Floor plate of a self-driving robot, 300 a year. Datum: plate centre, y to the rear.

- Casters below at (±96, ±205), M5 on 64 x 30.
- Deck posts at (±159, ±116), M8 from below; suspension posts at (±114, ±44), M6 from below.
- These pass through and move ±10: tyres, 45 wide, 165 across, at x = ±160; axle lugs, 35 x 52, at ±114; motor leads at ±82.
- Battery above, 130 x 300, centred on (0, 35); its fixings, M4, at (±78, -75), (±78, 145) and, from below, (±30, 199).
- Floor sensors, on two M4 30 apart and 13 behind, at (±32, -190) and (±140, -162), toed out 22 and 32 degrees; their view crosses the plate 31 to 38 ahead.
- Drain hose, 11 mm, at (-152, 162).
- Skirt round it, 397 x 477 inside, M4 from below at (±16, ±224) and (±184, ±122).

The posts bring down 730 N at most; one caster pushes up with 245 N. Floors are damp.

Nearly everything in the base screws to this plate, so I put the threads in the plate itself: 16 M5 and 20 M4. That settles the thickness. 5 mm of S235 gives an M5 screw one full diameter of thread.

It stays flat and is laser-cut; the threads are drilled and tapped in a jig, and black powder protects it from the damp. The outline is 393 x 473 mm, which leaves 2 mm to the skirt all round.

Each tyre gets a well of 55 x 175 mm, 5 mm clear on every side. The openings for axle lug and motor lead run into it, so each side has one connected cut-out, with a 9 mm web left outside the tyre. The floor sensors look through 16 mm wide slots that run out at the plate's edge. Two windows, 110 mm wide, save weight under the battery, with a 48 mm bridge between them.

The model, in CadQuery:

```python
"""Chassis plate."""

import math
import cadquery as cq

WIDTH = 400
CHAMFER = 72
DEPTH = 480
SHEET_T = 1.5
CHASSIS_T = 5
CASTER_X = 96
CASTER_Y = 205
CASTER_HOLES = (64, 30)
TRACK = 320
WHEEL_D = 165
WHEEL_W = 45
CARRIER_X = 114
LUG_W = 52
GUIDE_PITCH = 88
POST_PITCH = (318, 232)
BATTERY_Y = 35
BATTERY = (130, 300, 105)
STRAP_PITCH = 220
STRAP_HOLES = 156
CLIFF_PAIRS = ((32, -190, 22), (140, -162, 32))  # x, y and toe-out: one pair sees the floor ahead of the casters, one 45 outside the tyres
CLIFF_HOLES = 30
CLIFF_WINDOW = (22, 50, 16)
CLEAR = {3: 3.4, 4: 4.5, 5: 5.5, 6: 6.6, 8: 9}
PANEL_HOLE = 5.5  # M4 across bends
FRONT = -DEPTH / 2
SIDES = (-1, 1)


def grid(pitch, x=0, y=0):
    return [(x + i * pitch[0] / 2, y + j * pitch[1] / 2) for j in SIDES for i in SIDES]


def octagon(inset=0, width=WIDTH, depth=DEPTH, corner=CHAMFER):
    """The corners, anticlockwise from the front end of the left side."""
    x, y, c = width / 2 - inset, depth / 2 - inset, corner - inset * (2 - math.sqrt(2))
    return [(-x, c - y), (c - x, -y), (x - c, -y), (x, c - y), (x, y - c), (x - c, y), (c - x, y), (-x, y - c)]


CASTERS = grid((2 * CASTER_X, 2 * CASTER_Y))
CASTER_TAPS = [p for x, y in CASTERS for p in grid(CASTER_HOLES, x, y)]
POSTS = grid(POST_PITCH)
GUIDES = grid((2 * CARRIER_X, GUIDE_PITCH))
CLIFF_BRACKETS = [cq.Location((s * x, y, 0), (0, 0, 1), s * toe - 90) for x, y, toe in CLIFF_PAIRS for s in SIDES]
CLIFF_TAPS = [
    (bracket * cq.Location((-13, k * CLIFF_HOLES / 2, 0))).toTuple()[0][:2] for bracket in CLIFF_BRACKETS for k in SIDES
]
STRAP_TAPS = grid((STRAP_HOLES, STRAP_PITCH), 0, BATTERY_Y)
BATTERY_REAR = BATTERY_Y + BATTERY[1] / 2
KEEPER_FIXING = [(s * 30, BATTERY_REAR + 14) for s in SIDES]
SKIRT_TAB_Y = -122
SKIRT_PITCH = 32
SKIRT_TAPS = [(s * SKIRT_PITCH / 2, FRONT + 16) for s in SIDES] + [(s * (WIDTH / 2 - 16), SKIRT_TAB_Y) for s in SIDES]


def drill(plate, points, d):
    """Holes at the points, right through the plate, whose underside is z = 0."""
    return plate.faces(">Z").workplane(origin=(0, 0, 0)).pushPoints(points).hole(d)


CHASSIS_TAPS = {4: STRAP_TAPS + CLIFF_TAPS + SKIRT_TAPS + [(-x, -y) for x, y in SKIRT_TAPS], 5: CASTER_TAPS}
DRIP_AT = (-152, 162)
CHASSIS_WINDOWS = ((-62, 76), (95, 142))  # under the battery: y and length

chassis = (
    cq.Workplane("XY")
    .polyline(octagon(2 * SHEET_T + 0.5))
    .close()
    .extrude(CHASSIS_T)
    .edges("|Z")
    .fillet(8)
)

# tyre, carrier lug, motor lead, and the cliff sensors' view
wells = cq.Workplane("XY")
for x, size in ((TRACK / 2, (WHEEL_W + 10, WHEEL_D + 10)), (CARRIER_X + 3, (50, LUG_W + 6)), (82, (30, 20))):
    wells = wells.union(cq.Workplane("XY").pushPoints([(-x, 0), (x, 0)]).rect(*size).extrude(CHASSIS_T))
for y, length in CHASSIS_WINDOWS:
    wells = wells.union(cq.Workplane("XY").moveTo(0, y).rect(BATTERY[0] - 20, length).extrude(CHASSIS_T))
for bracket in CLIFF_BRACKETS:
    wells = wells.union(
        cq.Workplane(cq.Plane(bracket))
        .moveTo(CLIFF_WINDOW[0] + CLIFF_WINDOW[1] / 2, 0)
        .rect(*CLIFF_WINDOW[1:])
        .extrude(CHASSIS_T)
    )
chassis = chassis.cut(wells.edges("|Z").fillet(4))

chassis = drill(chassis, POSTS, CLEAR[8])
chassis = drill(chassis, GUIDES, CLEAR[6])
chassis = drill(chassis, [DRIP_AT], 14)
chassis = drill(chassis, KEEPER_FIXING, PANEL_HOLE)
for size, points in CHASSIS_TAPS.items():
    chassis = drill(chassis, points, size)

result = chassis
```
